Two of these side walls, 20 a year, carry the legs and side servos of a small indoor walking robot whose works should stay visible. Measure x from the robot's middle to the tail and z from the floor. The deck fills z 71 to 74 on the inner side and has 10 mm wide, 3 mm long fingers at x −77, −57, 10, 77 and 97.

Hip posts seat at x −67, 10 and 87, z 64. Each has an 8.5 mm flange outside, a 9 mm washer inside and a 6.3 mm spigot, 2.6 mm long, with flats 4.8 mm apart. The flats lie level at the ends and upright in the middle. A foot puts 2.7 N on a leg 98 mm out from the wall.

A servo case, 40.4 × 19.8 mm, passes through, centred at x 45.5, z 57.5, with M3 screws at x 21.5 and 69.5, z 62.5. A bulkhead tenon, 3 × 4 mm, enters at x −6.9, z 65. A 2.5 mm cable tie holds a lead near x −16.

The wall must hold three hips square and be clamped by their screws without cracking, so it is routed from clear 3 mm polycarbonate. The 2.6 mm spigots stop short of the far face, and each screw therefore grips the sheet itself.

The rail runs from z 58 to 74. That gives every flange and washer a full seat and keeps the washers 2.5 mm below the deck. The hip holes are 6.35 × 4.85 mm, 0.05 mm over the spigot, so the flats fix the direction of the hinge. The middle hole is turned 90 degrees.

The servo notch is open at the bottom, so the servo goes in from below. It is 40.8 mm long and leaves 6.4 mm of rail above it, stiffened by the bonded deck. The deck's fingers enter five notches 10.1 mm wide, with round reliefs where the cutter can't make a square corner. A 5 × 3 mm slot takes the cable tie.

The part in CadQuery (millimetres):

```python
"""Rail. Drawn flat: x along the robot, y its height above the floor."""

from math import sqrt
import cadquery as cq

SHEET = 3
DECK_TOP = 74
RAIL_FRONT, RAIL_REAR, RAIL_BOTTOM, RAIL_LOW_R, RAIL_TOP_R = -99, 108, 58, 9, 4
TENON_H = 4
TENON_Z = 65
TAB_PLAY = 0.1
FINGER_W, FINGERS_AT = 10, (-10, 10)  # the deck's fingers, beside each corner hip and over the middle one
CORNER_R = 1.25  # what the router leaves in an inside corner
TIE_SLOT_L = 5
M3_CLEAR = 3.4
HIP_Z = 64
MIDDLE_X = 10
HIP_PITCH = 77
FRONT_X, REAR_X = MIDDLE_X - HIP_PITCH, MIDDLE_X + HIP_PITCH
LEG_HORN_T = 2
KEY_D = 6.3
KEY_FLATS = 4.8
KEY_PLAY = 0.05
SERVO_L = 40.4
SERVO_W = 19.8
SERVO_MID = 10
LUG_PITCH = 48
LUG_ROWS = 10
ARM_UNDER = 14.4
ARM_T = 2
ARM_TOP = ARM_UNDER + ARM_T
SERVO_X, SERVO_Z, SERVO_PLAY = 35.5, 57.5, 0.2
RAIL_TIE_X = -16
RAIL_TIE_Z = 62
LUG_XS = (SERVO_MID - LUG_PITCH / 2, SERVO_MID + LUG_PITCH / 2)
LUG_Z = SERVO_Z + LUG_ROWS / 2
NOTCH_L, NOTCH_TOP = SERVO_L + 2 * SERVO_PLAY, SERVO_Z + SERVO_W / 2 + SERVO_PLAY
FINGER_XS = [MIDDLE_X] + [hip + x for hip in (FRONT_X, REAR_X) for x in FINGERS_AT]
BULKHEAD_X = MIDDLE_X + LEG_HORN_T / 2 - ARM_TOP  # its rear face


def reliefs(x, y, wide, high):
    """The centres of the router's reliefs in the four corners of a slot."""
    inset = CORNER_R / sqrt(2)
    return [(x + i * (wide / 2 - inset), y + j * (high / 2 - inset)) for i in (-1, 1) for j in (-1, 1)]


def rounded_slot(x, y, wide, high):
    """A slot's cutter, centred on x, y, with the router's radius in its corners."""
    return cq.Workplane("XY").center(x, y).rect(wide, high).extrude(SHEET).edges("|Z").fillet(CORNER_R)


notch = (FINGER_W + TAB_PLAY, 2 * SHEET)
rail = (
    cq.Workplane("XY")
    .box(RAIL_REAR - RAIL_FRONT, DECK_TOP - RAIL_BOTTOM, SHEET, centered=False)
    .translate((RAIL_FRONT, RAIL_BOTTOM, 0))
    .faces("<Y").edges("|Z").fillet(RAIL_LOW_R)
    .faces(">Y").edges("|Z").fillet(RAIL_TOP_R)
)
rail = rail.cut(cq.Workplane("XY").pushPoints([(x, DECK_TOP) for x in FINGER_XS]).rect(*notch).extrude(SHEET))
rail = rail.cut(rounded_slot(BULKHEAD_X - SHEET / 2, TENON_Z, SHEET + TAB_PLAY, TENON_H + 2 * CORNER_R))
rail = rail.cut(
    cq.Workplane("XY")
    .pushPoints([c for x in FINGER_XS for c in reliefs(x, DECK_TOP, *notch)])
    .circle(CORNER_R)
    .extrude(SHEET)
)
rail = rail.cut(rounded_slot(SERVO_X + SERVO_MID, NOTCH_TOP - SERVO_W / 2, NOTCH_L, SERVO_W))
rail = rail.cut(
    cq.Workplane("XY").pushPoints([(SERVO_X + x, LUG_Z) for x in LUG_XS]).circle(M3_CLEAR / 2).extrude(SHEET)
)
rail = rail.cut(rounded_slot(RAIL_TIE_X, RAIL_TIE_Z + SHEET / 2, TIE_SLOT_L, SHEET))
# keyed holes: the corner hips' pins stand upright, the middle hip's lies lengthwise
key = (KEY_D + KEY_PLAY, KEY_FLATS + KEY_PLAY)
for x, size in ((FRONT_X, key), (MIDDLE_X, key[::-1]), (REAR_X, key)):
    rail = rail.cut(rounded_slot(x, HIP_Z, *size))

result = rail
```
